- Closes the electronics side of a robot joint against dust and splashes (IP54), and comes off for service.
- Datum: crossing of the joint axis (z, toward the lid) and the side port's axis (x).
- The housing ends in a sloping plane, z = 36 + x tan 22°. Seen along z it is 118 mm across outside and about 111.5 mm inside.
- A foam gasket, 3.2 mm wide, lies on that edge and is 1.3 mm thick when squeezed.
- Four M3 threads stand 47 mm from the axis. Their seats are at z = 51.1 at ±45°, and at z = 39.1 at 135° and 225°, where the thread starts 1.5 mm lower.
- Leads rise to z = 51, as far out as x = 50 and x = -30.
- People work beside it: no sharp edges.
- 12,000 a year.

Twelve thousand a year pays for a mould, and PC-ABS gives a tough, light cover with a finished skin. The wall is 2.2 mm, and 1.8 to 2 mm round the screw pockets.

The top slopes by 9°, and stands at about z = 60 over the axis and z = 67 at its high side. Over x = -30 its underside is at about z = 52.3, which clears the leads by 1.3 mm. Its edges are well rounded.

The screws pull on the seats inside, not on the rim. Each hole runs down a boss that stands on its seat, at the bottom of a scooped pocket. The bosses are 7.5 and 6 mm high, so one length of screw serves all four. They also fix how far the gasket is squeezed.

Six ribs inside the skirt end in tabs that reach 4 mm past the lid's edge. With 0.3 mm of play they centre the lid in the housing's mouth, and before that the gasket on the lid. A bead round the rim stands 1.2 mm proud of the housing and overhangs the gasket's edge.

Left plain, the bead's lower edge would be under 70° on the low side, and its upper edge nearly square on the high side. So both are rounded, to a radius of 0.5 mm or more.

Not every edge is safe to touch yet. The rims of the screw pockets are drawn sharp, and need a radius of 0.5 mm before the mould is cut. On the high side a pocket's floor runs out as little as 0.3 mm above the bead, so there the radius has to run into the bead.

The part in build123d (millimetres):

```python
"""Large lid."""

import math
from functools import cache
from build123d import *

class Sizes:
    """A named set of sizes; it may start from another set."""

    def __init__(self, like=None, **sizes):
        self.sizes = {**(like.sizes if like else {}), **sizes}

    def __getattr__(self, name):
        return self.sizes[name]


LOWER_OFFSET = 7
WRIST_OFFSET = 133.3
WRIST_DROP = 99.7
LEAD_IN, EDGE = 0.5, 0.3
DRAFT = 1
CLEARANCE = {2: 2.4, 3: 3.4, 4: 4.5, 5: 5.5, 6: 6.6, 8: 8.5}
CLAMP_WIDTH = 12
LARGE_CLAMP = Sizes(name="Large", skin=57, band=57.8, outside=56, flange=45.5, pilot=41, bore=39, screw=5, screw_length=12, screw_at=51.3, seat=4)
RIM = Sizes(width=8, band=38.3, length=7.6, outside=37, pilot=34, bore=29.5, spigot=8.4, depth=8.8, screws=8, odd=15, screw_at=4, sunk=0.05, countersink=6.4)
LARGE = Sizes(
    name="Large", clamp=LARGE_CLAMP, rated=125, peak=150, motor=(1.7, 3),
    radius=59, neck=58, out=65, port=61, face=71, blend=16, wall=3.5, mouth=56.2, ribs=range(45, 316, 30),  # housing
    seam=36, seam_slope=22, top=58.5, top_slope=9, far_round=11, near_round=4.5, lean=2.5, lid_pad=None, lid_screw=12, pillars=(45, 135, 225, 315),  # lid
    seat=-37, gear=55, flex_flange=3, outer_face=-55, ring=42.5, ring_face=-62, teeth=32, roller=5, rollers=36, seal=4,  # gear, size 25
    cam=(-60, -52), cam_hub=-48, cam_bore=14, shaft_seal=(16, 21), hard_skin=1,
    screw=4, gear_circle=51, gear_screws=12, gear_first=0, gear_screw=25, out_circle=38.5, out_screws=16, out_first=11.25, out_screw=12, out_grip=4.5,  # as SHG-25
    stator=42.5, shrink=0.055, stator_bore=26, core=(-30, -8), end_turn=4, slots=18, poles=16, rotor_bore=15,  # motor
    back=-3, bearing="6805", journal=12.5, bearing_outside=18.5, bearing_width=7, race=14.4, shaft_bore=10, hub_bore=12, tube=9, hub_end=-78,
    snap_ring=1.5, snap_groove=0.6, tube_bore=7.5, tube_bearing="F6703", tube_rings=(8.5, 11.5),
    star_at=10, star=27, star_root=21, friction=20, clutch_strip=0.6, clutch_free=1.55, clutch_room=1, clutch_force=225, magnet=(14, 19), pillar=47, lid_post=12,  # brake and encoders
    board=52, board_flat=45, lane=50, window=(26, -10, 26), leads=47, lead_angle=240, lead_notch=8, lead_slot=(34, 13, -7.5), lead_guard=0, wire=2.6, phase=2.2, plug_height=15,
    plugs={"port power": (0, 32.5, 0), "port bus": (0, 32.5, -12), "brake": (0, 28, 17), "shaft power": (180, 30, 0), "shaft bus": (180, 30, 13), "motor": (270, 47, -2)},
    power_pitch=5, motor_pitch=3.5, pin_hole=1.8, plug_peg=None, heat_ribs=((-7, -36), (3, -36), (13, -36)))
SMALL = Sizes(
    name="Small", clamp=None, rated=14, peak=28, motor=(0.3, 0.9),
    radius=38.5, neck=38, out=44, face=44.4, blend=13, wall=2.5, mouth=35.9, ribs=(67.5, 112.5, 180, 247.5, 292.5),  # housing
    seam=26.5, seam_slope=20, top=57, top_slope=4, far_round=12, near_round=10, lean=2, lid_pad=(14, 13), lid_screw=6, pillars=(60, 180, 300),  # lid
    seat=-21, gear=35, flex_flange=2.5, outer_face=-35, ring=25, ring_face=-41, teeth=18, roller=3, rollers=32, seal=3,  # gear, size 14
    cam=(-39, -33), cam_hub=-29, cam_bore=9, shaft_seal=(11, 14), hard_skin=0.5,
    screw=3, gear_circle=32, gear_screws=8, gear_first=22.5, gear_screw=20, out_circle=22, out_screws=8, out_first=0, out_screw=10, out_grip=5,  # as SHG-14
    stator=25, shrink=0.035, stator_bore=15, core=(-15, -1), end_turn=3, slots=12, poles=10, rotor_bore=10,  # motor
    back=3, bearing="6803", journal=8.5, bearing_outside=13, bearing_width=5, race=9.95, shaft_bore=6.5, hub_bore=8, tube=6, hub_end=-52.8,
    snap_ring=1, snap_groove=0.4, tube_bore=4.25, tube_bearing="F6700", tube_rings=(5, 7.5),
    star_at=14, star=20, star_root=15, friction=13.5, clutch_strip=0.3, clutch_free=0.9, clutch_room=0.6, clutch_force=50, magnet=(10, 14.5), pillar=28.5, lid_post=7,  # brake and encoders
    board=33, board_flat=28, lane=32, window=(16, -8, 22), leads=26, lead_angle=203, lead_notch=5, lead_slot=(23, 11, -5), lead_guard=1.5, wire=1.6, phase=1.2, plug_height=12,
    plugs={"port power": (0, 21.5, 0), "port bus": (0, 21.5, -10), "brake": (0, 19, 12), "shaft power": (240, 19, 0), "shaft bus": (240, 19, 10), "motor": (250, 28, 0)},
    power_pitch=2.5, motor_pitch=2.5, pin_hole=1.2, plug_peg=Sizes(hole=1.3, out=1.34), heat_ribs=())  # upright Nano-Fit, Molex 105309
SMALL.port = round(WRIST_DROP - SMALL.face - RIM.length, 1)
LONG_NECK = Sizes(SMALL, port=WRIST_OFFSET - LOWER_OFFSET - SMALL.out - RIM.width)  # wrist 2
PILLAR = 3.3
LID_WALL, LID_CROWN, LID_BEAD, LID_BEAD_HEIGHT, LID_POCKET = 2.2, 1.5, 1.2, 3.2, 4
LID_ROUND = 0.92  # on the bead's edges; the slope of the seam tightens it to 0.5 in places
GASKET_SQUEEZED = 1.3
LID_RIB = Sizes(count=6, first=30, width=1.2, depth=1.4, tab=4, play=0.3, draft=0.6)
WEAR_RING = Sizes(thickness=2, flange=0.8, land=1.5, relief=0.5, press=0.05)
PRELOAD_SPRING = 1.5
FRICTION_WASHER = 1
STAR = 2
HUB = 6
MAGNET = 2
READER, AIR_GAP, BOARD, BOARD_POST, PLATE = (7, 10, 2.5), 0.5, 1.6, 12, 1.5
TUBE_BEARING = 4
BEARING_FLANGE = 0.8
SNAP_PLAY = 0.1
SNAP_LAND = 1.8
CATCH = Sizes(body=4.5, length=8.5, hollow=2.75, hollow_depth=6, stem=2, stem_length=4, lift=2.5, gap=0.5, boss=8, bore_depth=9.2, vent=2)
ON_BASE = (Align.CENTER, Align.CENTER, Align.MIN)


def sin(angle):
    return math.sin(math.radians(angle))


def cos(angle):
    return math.cos(math.radians(angle))


def tan(angle):
    return math.tan(math.radians(angle))


def polar(radius, angle, z=0):
    return Vector(radius * cos(angle), radius * sin(angle), z)


def spaced(count, first=0):
    return [first + 360 * k / count for k in range(count)]


for size in (LARGE, SMALL, LONG_NECK):  # the heights in a joint follow from its stack
    size.end = WEAR_RING.flange - size.out
    size.hub_at = size.star_at + STAR + FRICTION_WASHER + size.clutch_room
    size.magnet_at = size.star_at + STAR + FRICTION_WASHER + HUB
    size.board_at = size.magnet_at + MAGNET + AIR_GAP + READER[2]
    size.board_top = size.board_at + BOARD
    size.track_at = size.board_top + READER[2] + AIR_GAP
    size.plate_at = size.board_top + BOARD_POST
    size.guide_top = size.star_at - CATCH.gap
    size.catch = size.star + CATCH.gap + CATCH.stem
    size.front = size.ring_face - size.bearing_width
    size.tube_at = size.front - PRELOAD_SPRING - LEAD_IN
    size.tube_top = size.plate_at - BEARING_FLANGE + TUBE_BEARING + EDGE
    size.boss_end = size.back - size.snap_ring - SNAP_PLAY - SNAP_LAND
    size.clutch_bore = size.journal + 0.1
    size.reader = sum(size.magnet) / 2
    size.port_end = size.port + (CLAMP_WIDTH / 2 if size.clamp else RIM.length)


def chamfered(corners):
    """The points of an outline; a corner's third number is its chamfer."""
    points = []
    for before, here, after in zip(corners[-1:] + corners, corners, corners[1:] + corners[:1]):
        if len(here) == 2:
            points.append(here)
            continue
        for other in (before, after):
            share = here[2] / math.dist(here[:2], other[:2])
            points.append(tuple(a + (b - a) * share for a, b in zip(here[:2], other)))
    return points


def section(corners, plane=Plane.XZ):
    """A sketch through corners. Half sections, as (radius, height), lie on Plane.XZ to turn about z, on Plane.ZX about x."""
    with BuildSketch(plane) as drawn:
        Polygon(*chamfered(corners), align=None)
    return drawn.sketch


def ring(inside, outside, low, high, edge=None):
    return [(r, z, edge) if edge and r else (r, z) for r, z in ((inside, low), (outside, low), (outside, high), (inside, high))]


def level(z):
    return Plane.XY.offset(z)


def seam_plane(j, lift=0):
    return Plane((0, 0, j.seam), x_dir=(cos(j.seam_slope), 0, sin(j.seam_slope)), z_dir=(-sin(j.seam_slope), 0, cos(j.seam_slope))).offset(lift)


def inner_wall(j, z):
    return j.mouth - (j.seam + j.radius * tan(j.seam_slope) - z) * tan(DRAFT)


def lid_section(far, near):
    """The sloping section of a lid between two points (x, z) of its side view; from above it is a circle."""
    far, near = Vector(far[0], 0, far[1]), Vector(near[0], 0, near[1])
    run = near - far
    return Face(Wire([Edge.make_ellipse(run.length / 2, run.X / 2, Plane((far + near) / 2, x_dir=run, z_dir=(-run.Z, 0, run.X)))]))


def lid_seat(j, x, lift=0):
    return x, j.seam + GASKET_SQUEEZED / cos(j.seam_slope) + x * tan(j.seam_slope) + lift


@cache
def lid_form(j, inset):
    """The lid's wall, rounded edge and crown, inset from the outside."""
    rim, slope, rows = j.radius + EDGE, tan(j.top_slope), []
    for angle in (10, 25, 40, 55, 70, 85):
        far = -rim + j.lean + j.far_round - (j.far_round - inset) * cos(angle)
        near = rim - EDGE - j.near_round + (j.near_round - inset) * cos(angle)
        rows.append([(x, j.top + x * slope - r + (r - inset) * sin(angle)) for x, r in ((far, j.far_round), (near, j.near_round))])
    middle = [(a + b) / 2 for a, b in zip(*rows[-1])]
    crown = [[(middle[0] + (x - middle[0]) * f, middle[1] + (z - middle[1]) * f + LID_CROWN * (1 - f * f)) for x, z in rows[-1]] for f in (1, 0.7, 0.4, 0.1)]
    with BuildPart() as form:
        for sections in ([[lid_seat(j, inset - rim, -1), lid_seat(j, rim - inset, -1)], rows[0]], rows, crown):
            loft([lid_section(*row) for row in sections])
    return form.part


def lid_screws(j):
    """Angle of each lid screw, the height on which its boss stands, and the height of its head."""
    plate, screws = j.plate_at + PLATE, []
    for angle in j.pillars:
        if j.clamp and cos(angle) < 0:  # the low side of a large lid stands on the cover plate itself
            screws.append((angle, plate, j.plate_at + j.lid_screw - 4.5))
        else:
            screws.append((angle, plate + j.lid_post, plate + j.lid_post + max(j.lid_screw - 4.5, 2)))
    return screws


def lid_scoop(j, angle, z, radius):
    with BuildSketch(level(z)) as scoop:
        with Locations(Rot(Z=angle) * Pos(j.pillar + 10, 0)):
            SlotCenterToCenter(20, 2 * radius)
    return scoop.sketch


def bead_profile(j):
    """Radius and height over the seat, up the outside of the bead; both its edges are rounded in steps of 15 degrees."""
    r, low, high = j.radius + LID_BEAD - LID_ROUND, LID_ROUND - 0.1, LID_BEAD_HEIGHT - 1.4
    return [*((r + LID_ROUND * cos(a), low + LID_ROUND * sin(a)) for a in range(-75, 1, 15)),
            *((r - 0.1 + LID_ROUND * cos(a), high + LID_ROUND * sin(a)) for a in range(0, 61, 15)), (r + LID_ROUND - 2.6, LID_BEAD_HEIGHT + 0.4)]


@cache
def lid_outside(j):
    with BuildPart() as outside:
        add(lid_form(j, 0))
        loft([lid_section(lid_seat(j, -r, z), lid_seat(j, r, z)) for r, z in bead_profile(j)], ruled=True)
        if j.lid_pad:  # a raised field on the tall side of the skirt
            (width, height), foot = j.lid_pad, lid_seat(j, -j.radius)[1] + 2
            arc = math.degrees(width / j.radius)
            pad = [(j.radius - 1.5, foot), (j.radius + 0.7, foot), (j.radius - 0.4, foot + height), (j.radius - 2.5, foot + height)]
            revolve(section(pad, Plane.XZ.rotated((0, 0, 180 - arc / 2))), Axis.Z, arc)
        split(bisect_by=seam_plane(j, GASKET_SQUEEZED), keep=Keep.TOP)
        for angle, stand, head in lid_screws(j):
            extrude(lid_scoop(j, angle, head, LID_POCKET), amount=16, taper=-6, mode=Mode.SUBTRACT)
            with Locations(polar(j.pillar, angle, stand)):
                Cone(CLEARANCE[3] / 2, CLEARANCE[3] / 2 + (head - stand) * tan(DRAFT), head - stand, align=ON_BASE, mode=Mode.SUBTRACT)
    return outside.part


@cache
def lid_ribs(j):
    """Ribs down the lid's wall end in tabs, which centre the gasket as it is stuck on, and then the lid in the housing's mouth."""
    r, top = LID_RIB, j.top + j.radius / 4
    with BuildPart() as ribs:
        for angle in spaced(r.count, r.first):
            seat = lid_seat(j, j.mouth * cos(angle))[1]
            tip, faces = seat - r.tab, []
            pilot = inner_wall(j, tip) - r.play
            for z, outside in ((tip, pilot - LEAD_IN), (tip + 1, pilot), (seat + 1, pilot), (seat + 3, j.radius), (top, j.radius)):
                lean = (z - tip) * tan(r.draft)
                inside, half = pilot - r.depth - lean, r.width / 2 + lean
                faces.append(section(ring(inside, outside + lean, -half, half), level(z).rotated((0, 0, angle))).face())
            loft(faces, ruled=True)
    return ribs.part


@cache
def lid_inside(j):
    with BuildPart() as inside:
        add(lid_form(j, LID_WALL))
        add(lid_ribs(j), mode=Mode.SUBTRACT)
        for angle, stand, head in lid_screws(j):
            extrude(lid_scoop(j, angle, head - 2, LID_POCKET + 1.6), amount=18, taper=-6, mode=Mode.SUBTRACT)
            with Locations(polar(j.pillar, angle, stand)):
                Cone(PILLAR + 0.2, PILLAR + 0.4, head - stand, align=ON_BASE, mode=Mode.SUBTRACT)
    return inside.part


j = LARGE

with BuildPart() as lid:
    add(lid_outside(j))
    add(lid_inside(j), mode=Mode.SUBTRACT)
    split(lid_ribs(j), seam_plane(j, GASKET_SQUEEZED), Keep.BOTTOM, mode=Mode.ADD)

result = lid.part
```
